This vessel feeds water to an ultrasonic mist disc in the tail of an indoor toy. Sizes run rearward from its front end (0), and up or sideways from its axis.

- Holds at least 6 ml. 50,000 a year.
- Passes through a 26.1 mm square opening with 5 mm cut corners. Body ribs, reaching 17 mm to each side and ending 4 mm below the axis, stop it 1.8 mm ahead of 0 and 1.8 mm behind it.
- A ring under the turret turns 13.2 mm above the axis, over the lid and the first 3 mm.
- An ABS lid, 1.5 mm thick, closes the front.
- The disc's 18 mm seat lies on the rear face at 18.8, centred 2.7 below the axis. An 8 mm wick feeds it from inside.
- An ABS cover fits round the last 1 mm, with a 23.7 mm square recess.
- Filler: 8 x 3.6 mm, centred 9.1 above the axis. Its plug has a 1.2 mm vent in the middle.
- The disc's two 0.8 mm leads run forward, 9.3 to the right and 4.5 above the axis, and must stay dry.

I mould the tank in ABS, so that it can be welded to its lid and cover. The outline follows the opening, 26 mm square with cut corners, because that gives the most water. With 1.5 mm walls and 16.6 mm of depth the room is about 8 ml, or 7 ml once the wick and the duct are in it. Filled level, it runs over at the filler's lower edge, 7.3 mm above the axis. The 1.3 ml above that stays air, which leaves 5.7 ml and what the wick soaks up. For a sure 6 ml, tip the nose down by 10 degrees to fill it, which gives 6.3 ml, and plug the filler before the toy stands level again. Level, the surplus drips from the plug's vent until the water is 8.6 mm above the axis, which leaves 6.1 ml.

The front is fully open, so one core draws the whole inside. The 2.2 mm end wall carries the disc. Its 7.4 mm hole pinches the 8 mm wick and holds it.

The leads get their own tube through the water, with a 3.2 mm bore at the front, moulded in one with the end wall. Its front end lies level with the tank's rim, so that the lid can be welded to both and the leads stay dry.

A 31 x 15 mm flange, 1.5 mm thick, sits with the lid between the body's ribs and stops the tank both ways. The last 1 mm steps in to 23.6 mm square, which locates the cover for welding. That weld must also run round the filler, or water poured in creeps between the two faces to the leads.

The model, in CadQuery:

```python
"""Tank. z runs rearward from the open end, y down. The disc's leads run forward through a dry duct."""

import math
import cadquery as cq

DRAFT = 1.0
PIN_DRAFT = 0.6
TANK_AF = 26
TANK_WALL = 1.5
TANK_END = 18.8
TANK_END_T = 2.2
TANK_REBATE = 1
MIST_DROP = 2.7
FILLER_W, FILLER_H, FILLER_R = 8, 3.6, 1.2
FILLER_AT = (0, -9.1)
DUCT_AT = (-9.3, -4.5)
WICK_D = 8


def tan(degrees):
    return math.tan(math.radians(degrees))


def post(d, z0, z1, at=(0, 0), draft=PIN_DRAFT):
    """A round of diameter d at z0 that narrows toward z1."""
    height = z1 - z0
    return cq.Workplane(obj=cq.Solid.makeCone(d / 2, d / 2 - height * tan(draft), height, cq.Vector(*at, z0), cq.Vector(0, 0, 1)))


def tank_outline(grow=0):
    half = TANK_AF / 2 + grow
    flat = TANK_AF / 2 - 5 + grow * tan(22.5)
    return [(flat, -half), (half, -flat), (half, flat), (flat, half), (-flat, half), (-half, flat), (-half, -flat), (-flat, -half)]


shoulder, inside = TANK_END - TANK_REBATE, TANK_END - TANK_END_T

body = cq.Workplane("XY").polyline(tank_outline()).close().extrude(shoulder, taper=PIN_DRAFT)
rebate = cq.Workplane("XY", origin=(0, 0, shoulder)).polyline(tank_outline(-1.2)).close().extrude(TANK_REBATE, taper=DRAFT)
flange = cq.Workplane("XY").rect(TANK_AF + 5, TANK_AF - 11).extrude(TANK_WALL, taper=DRAFT)
room = cq.Workplane("XY").polyline(tank_outline(-TANK_WALL)).close().extrude(inside, taper=PIN_DRAFT)

wick = cq.Workplane("XY", origin=(0, MIST_DROP, inside)).circle((WICK_D - 0.6) / 2).extrude(TANK_END_T)
filler = (
    cq.Workplane("XY", origin=(*FILLER_AT, inside))
    .rect(FILLER_W, FILLER_H)
    .extrude(TANK_END_T)
    .edges("|Z")
    .fillet(FILLER_R)
)

tank = (
    body.union(rebate)
    .union(flange)
    .cut(room)
    .union(post(5.4, 0, inside, DUCT_AT, -PIN_DRAFT))
    .cut(post(3.2, 0, TANK_END, DUCT_AT))
    .cut(wick)
    .cut(filler)
)

result = tank
```
